Body of a robot joint's motor, between a cast link and a gear. The link's seat is z = 0; plus points to the gear.

- Link: 164 mm bore; twelve M8 threads on a 195 mm circle from 15°; 8 mm dowel at 180° on it.
- Gear: seats at z = 12, 214 mm across, 150 mm centring bore, 2.5 mm deep to a thin flexing wall that is open inside 125 mm. Two M5 × 50 screws at ±90° on the 195 mm circle hold it before mounting; they end at z = 1.5.
- Steel stator: 140 mm, z −57 to −5, with a 4 mm keyway at 200°, 2.8 mm deep. 12.7 N m peak; it must shed heat.
- Front bearing: 78 × 10 mm from z = −3, then a 2 mm spring.
- Seal: 70 × 6 mm from z = 10.5, on a 58 mm shaft; grease beyond.
- End shield: meets the part at z = −61, 163 mm across, with a 140.59 mm register 3 mm long and six M5 screws on a 152 mm circle from 0°.
- 1,000 a year.

The stator's heat and the fits on one axis decide this part: turned 6061-T6.

The stator's bore is 139.86 mm, 0.14 mm under size. At 130 °C the barrel grows by 140 × 23 × 10⁻⁶ × 110 = 0.35 mm and slips on. Cold, it grips, centres and cools the stator. A 4 mm pin through the wall into the keyway holds the torque whatever the temperature: 12.7 / 0.067 = 190 N.

The barrel is 163 mm outside. Its 11.6 mm wall holds the end shield's M5 threads with about 3 mm of metal on each side.

The 12 mm flange lies between gear and link, so the M8 screws clamp all three. A 149.99 mm register centres the gear.

In front, the bearing slides in a 78.01 mm seat. A 1.5 mm web parts its spring from the seal, which goes in from the gear's side. The gear's register, the bearing seat and the end shield's register are turned to size after shrinking, because the stator stretches the barrel and strains the flange with it.

The part in build123d (millimetres):

```python
"""Motor housing 50."""

import math
from dataclasses import dataclass
from build123d import *

PITCH = {2.5: 0.45, 3: 0.5, 4: 0.7, 5: 0.8, 6: 1, 8: 1.25, 10: 1.5}
TAP_DRILL = {2.5: 2.05, 3: 2.5, 4: 3.3, 5: 4.2, 6: 5, 8: 6.8, 10: 8.5}
CLEARANCE = {2.5: 2.7, 3: 3.4, 4: 4.5, 5: 5.5, 6: 6.6, 8: 9, 10: 11}
HEAD = {2.5: 4.5, 3: 5.5, 4: 7, 5: 8.5, 6: 10, 8: 13, 10: 16}
LEAD_IN = 0.5
CENTRING = 0.01  # gauged play of the gear's register, the end shield, both bearings and the cam's seat: together they set the cam 0.03 off the gear's axis at most
PILOT_PLAY = 0.1  # of a drive's two pilots in the milled bores of the links
DOWEL_FIT = 0.02  # a dowel's hole is reamed this much under where it is pressed in, and over where it slips


def around(radius, count, start=None):
    """Even places on a circle; they straddle the X axis unless a first angle is given."""
    start = 180 / count if start is None else start
    return [polar(radius, start + 360 * k / count) for k in range(count)]


def polar(radius, angle):
    return radius * math.cos(math.radians(angle)), radius * math.sin(math.radians(angle))


def swung(at, angle):
    return polar(math.hypot(*at), angle + math.degrees(math.atan2(at[1], at[0])))


@dataclass(frozen=True)
class Bolts:
    """A circle of screws."""
    circle: float
    count: int
    size: float
    length: int
    start: float = None

    @property
    def places(self):
        return around(self.circle / 2, self.count, self.start)


SPIGOT = 2
GREASE_COVER = 3
SENSOR_BOSS = 7
SPRING_ROOM = 2
SHIELD_LIP, SEAL_WEB, END_PLAY = 2, 1.5, 0.05  # the rear bearing locates the shaft, between the end shield's lip and the brake's spigot
CLIP = 0.8
SHRINK = 0.001
SHIELD_SPIGOT, SHIELD_STEP = 3, 0.6  # the end shield's register: its length, and how much wider it is than the stator
STATOR_PIN, STATOR_KEYWAY, STATOR_PIN_ANGLE = (4, 10), 2.8, 200  # a pin through the barrel stands in a keyway of the stator; peak torque shears it with 190 N
ENCODER_POST = 8
ENCODER_ANGLE = 240
BRAKE_SOCKET_ANGLE = 135
READ_CHIP, READ_GAP = 0.9, 0.4
CODE_LIP = 1.5
ENCODER_HOLES = [(4, -15), (4, 15)]
SPOKES = 8
SPOKE_ANGLES = [360 * (k + 0.5) / SPOKES for k in range(SPOKES)]
AMPLIFIER_HOLE = (7.5, 6.5)
AMPLIFIER_EDGE, HEAD_ROOM = 3.2, 0.6  # the rim screws pass through the board: what is left outside their holes, and the play of their heads


@dataclass(eq=False)
class Encoder:
    """A reading chip, and the two tracks that its pole width asks for: the master, and inside it the nonius with one pair less."""
    chip: str
    pole: float
    pairs: int
    spacing: float

    def __post_init__(self):
        self.r_master = self.pairs * self.pole / math.pi
        self.r_chip, self.track = self.r_master - self.spacing / 2, round(2 * self.r_master)
        self.outside = self.track + 4


TRACK_61 = Encoder("iC-MU150", 1.5, 64, 3.6)


@dataclass(eq=False)
class Drive:
    """One size of joint drive. Z points to the output, and z = 0 is the seat in the casting."""
    size: int
    ratio: int
    torque: tuple  # rated, peak at the joint
    motor_torque: float
    brake_torque: float
    outside: float
    pilot: float
    flange: float
    register: float  # centres the gear on the motor housing
    hat: float  # the flexspline's flange
    race: float  # width of the crossed roller bearing
    roller: float
    teeth: float  # width of the circular spline
    cup: float
    output: float
    stator: tuple  # outside, bore, length
    rotor: tuple  # bore, length
    bearing: tuple  # number, bore, outside, width
    spring: tuple  # waves, thickness, newtons as fitted
    seal: float  # width of both lip seals
    land: float  # the shaft under the motor's seal
    key: tuple  # DIN 6885: width and height, length
    encoder: Encoder
    guard: float  # the tube bush's flange, over the code ring
    washer: float  # thickness of the steel ring under the hub screws
    nose: float  # the shaft under the wave generator and the brake disc
    tail: float
    shaft_bore: float
    tube: tuple  # outside, wall
    brake: tuple  # outside, length
    sensor: tuple  # outside, thickness, inside of the rim, hub
    slot: float
    spoke: float
    link_pilot: float
    plate: float  # thickness of the driven link under the hub screws
    window: float
    dowel: tuple
    cord: float
    socket: float
    mount: Bolts
    keep: Bolts
    rim: Bolts
    hub: Bolts
    shield: Bolts
    brake_bolts: Bolts
    grams: dict
    shim: float = 0  # friction shim between the sensor's hub and the link

    def __post_init__(self):
        self.z_race = self.flange + self.hat
        self.z_heads = self.z_race + self.race
        self.z_spline = self.z_heads + 1
        self.z_cover = self.z_spline + self.teeth
        self.z_sensor = self.z_cover + GREASE_COVER
        self.z_rim = self.z_sensor + self.sensor[1]
        self.z_link = self.z_rim + SENSOR_BOSS
        self.z_hub = self.z_link - self.shim
        self.z_wave = self.z_spline - 12
        self.z_nose = self.z_cover - SPIGOT + self.seal
        self.z_bearing, self.z_stator = -3, -5
        self.z_shield = self.z_stator - self.stator[2] - 1
        self.z_end = self.z_shield - SHIELD_SPIGOT
        self.z_spring = self.z_bearing + self.bearing[3]
        self.z_seal = self.z_spring + SPRING_ROOM + SEAL_WEB
        self.z_boss = self.z_seal + self.seal + LEAD_IN
        self.z_rear = self.z_shield - SHIELD_LIP - self.bearing[3]
        self.z_brake = self.z_rear - SPIGOT
        self.z_shield_thread = self.z_brake + self.shield.length + 1.5
        self.z_back = self.z_brake - self.brake[1]
        self.z_code = self.z_back - ENCODER_POST + READ_CHIP + READ_GAP
        self.z_tail = self.z_code + CODE_LIP
        self.z_tube, self.z_tube_end = self.z_code, self.z_link - 2
        self.r_tube = self.tube[0] / 2 - self.tube[1]
        self.z_clip = self.z_cover - 5
        self.clips = [(self.bearing[1], self.z_rear - CLIP - END_PLAY), (self.nose, self.z_clip)]  # shaft, start of the groove
        self.key_seat = Plane((self.nose / 2 - 0.6 * self.key[0], 0, (self.z_wave + self.z_clip) / 2), (0, 0, 1), (1, 0, 0))
        self.z_rotor = self.z_stator - (self.stator[2] - self.rotor[1]) / 2
        self.r_rim, self.r_hub = self.sensor[2] / 2, self.sensor[3] / 2
        self.r_slot = self.r_rim - 0.5 - self.slot / 2
        self.r_heads = self.hub.circle / 2 + HEAD[self.hub.size] / 2 + 1
        self.ledge = self.mount.length - self.z_heads + 1
        self.mount_depth = self.ledge + 2.2 * PITCH[self.mount.size]
        self.mount_dowel, self.hub_dowel = (-self.mount.circle / 2, 0), polar(self.hub.circle / 2, SPOKE_ANGLES[4])
        self.window_at = (self.r_heads + 1 + self.window / 2, 0)
        self.motor_socket = (0, self.brake[0] / 2 + 0.5 + self.socket / 2)
        self.brake_socket = Plane((*polar(self.brake[0] / 2 - 6, BRAKE_SOCKET_ANGLE), self.z_back), (*polar(1, BRAKE_SOCKET_ANGLE + 90), 0), (0, 0, 1))
        self.clamp_post = (round(math.sqrt((self.brake[0] / 2 - 5) ** 2 - 16 ** 2)), -16)
        self.encoder_posts = [swung((self.encoder.r_chip + x, y), ENCODER_ANGLE) for x, y in ENCODER_HOLES]
        self.amplifier_screws = [swung((self.r_rim + AMPLIFIER_HOLE[0], AMPLIFIER_HOLE[1]), angle) for angle in SPOKE_ANGLES[::2]]
        self.flat = (self.z_back + 1, self.z_brake - 2)
        self.notch = 1.5 * self.socket + 2
        self.lead_ways, self.probe_lead = [self.motor_socket, (0, -self.motor_socket[1])], (0, -self.brake[0] / 2 - 2.5)
        self.stator_pin = Plane((*polar(self.stator[0] / 2 - STATOR_KEYWAY, STATOR_PIN_ANGLE), self.z_stator - self.stator[2] / 2), (0, 0, 1), (*polar(1, STATOR_PIN_ANGLE), 0))
        self.access = HEAD[self.rim.size] + HEAD_ROOM
        self.r_board = (self.rim.circle + self.access) / 2 + AMPLIFIER_EDGE


LARGE = Drive(size=50, ratio=161, torque=(1090, 1530), motor_torque=9, brake_torque=13, outside=214, pilot=164, flange=12, register=150,
              hat=8, race=34, roller=5, teeth=21, cup=127, output=168, stator=(140, 96, 52), rotor=(68, 40), bearing=(6812, 60, 78, 10),
              spring=(5, 0.8, 290), seal=6, land=58, key=(3, 16), encoder=TRACK_61, guard=76, washer=3.04,
              nose=55, tail=52, shaft_bore=48, tube=(45, 2), brake=(128, 24), sensor=(172, 20, 130, 100), slot=13, spoke=8,
              link_pilot=56, plate=18, window=36, dowel=(8, 20), cord=2, socket=12, shim=0.15,
              mount=Bolts(195, 12, 8, 70), keep=Bolts(195, 2, 5, 50, 90), rim=Bolts(152, 12, 8, 50), hub=Bolts(80, 8, 10, 35, 0),
              shield=Bolts(152, 6, 5, 20, 0), brake_bolts=Bolts(116, 3, 5, 35, 60),
              grams=dict(flexspline=1350, spline=1400, wave=1150, outer=3400, inner=2500, stator=2900, rotor=950, brake=1500, disc=160, bearing=100, ring=58))


def chamfered(points):
    """An outline whose corners (a, b, c) are broken by c."""
    out = []
    for k, (a, b, *size) in enumerate(points):
        if not size:
            out.append((a, b))
            continue
        for other in (points[k - 1], points[(k + 1) % len(points)]):
            length = math.dist((a, b), other[:2])
            out.append((a + (other[0] - a) * size[0] / length, b + (other[1] - b) * size[0] / length))
    return out


def turned(points):
    """The solid of an outline of (radius, z) about Z."""
    return Solid.revolve(Face(Wire.make_polygon([(r, 0, z) for r, z in chamfered(points)])), 360, Axis.Z)


def disc(diameter, z0, z1, at=(0, 0)):
    return Solid.make_cylinder(diameter / 2, abs(z1 - z0), Plane((*at, min(z0, z1))))


def holes(places, diameter, z0, z1):
    return [disc(diameter, z0, z1, at) for at in places]


def drill_depth(size, depth):
    return depth + 3 * PITCH[size]


def tapped(places, size, z0, z1):
    """Blind tapped holes from z0 to z1, drilled three pitches deeper."""
    end = z0 + math.copysign(drill_depth(size, abs(z1 - z0)), z1 - z0)
    hole = turned([(0, z0), (size / 2, z0), (size / 2, z1), (TAP_DRILL[size] / 2, z1), (TAP_DRILL[size] / 2, end), (0, end)])
    return [Pos(*at) * hole for at in places]


def cut(*shapes, at=Plane.XY):
    add([at * shape for shape in shapes], mode=Mode.SUBTRACT)


def lathe_solid(outlines):
    outside, inside = outlines
    return turned(outside + inside[::-1])


def motor_housing_outlines(d):
    """A web parts the front bearing and its spring from the seal, which goes in from the gear's side."""
    barrel, pilot, register, stator = d.pilot / 2 - 0.5, (d.pilot - PILOT_PLAY) / 2, (d.register - CENTRING) / 2, stator_seat(d) / 2
    bearing, seal, web, top = (d.bearing[2] + CENTRING) / 2, d.land / 2 + d.seal, d.z_seal - SEAL_WEB, d.flange + SPIGOT
    shield = (d.stator[0] + SHIELD_STEP) / 2  # bored to size once the stator has stretched the barrel
    return ([(barrel, d.z_end, LEAD_IN), (barrel, -7), (pilot, -6), (pilot, 0), (d.outside / 2, 0, 0.3), (d.outside / 2, d.flange, 0.3), (register, d.flange), (register, top, LEAD_IN),
             (seal + 4, top), (seal + 4, d.z_boss, 0.3)],
            [(shield, d.z_end, 0.3), (shield, d.z_shield + 0.2), (stator, d.z_shield + 0.6), (stator, d.z_stator), (stator - 4, d.z_stator), (stator - 4, d.z_bearing), (bearing, d.z_bearing, LEAD_IN),
             (bearing, web), (d.land / 2 + 1.5, web), (d.land / 2 + 1.5, d.z_seal), (seal, d.z_seal), (seal, d.z_boss, LEAD_IN)])


def stator_seat(d):
    """The housing is shrunk onto the stator at 130 C. The fit centres and cools it; the pin holds its torque."""
    return round(d.stator[0] * (1 - SHRINK), 2)


d = LARGE

with BuildPart() as housing:
    add(lathe_solid(motor_housing_outlines(d)))
    cut(*holes(d.mount.places, CLEARANCE[d.mount.size], 0, d.flange), *holes(d.keep.places, d.keep.size, 0, d.flange), disc(d.dowel[0] + DOWEL_FIT, 0, d.flange, d.mount_dowel))
    cut(*tapped(d.shield.places, d.shield.size, d.z_end, d.z_shield_thread), d.stator_pin * disc(STATOR_PIN[0] - DOWEL_FIT, 0, 20))

result = housing.part
```
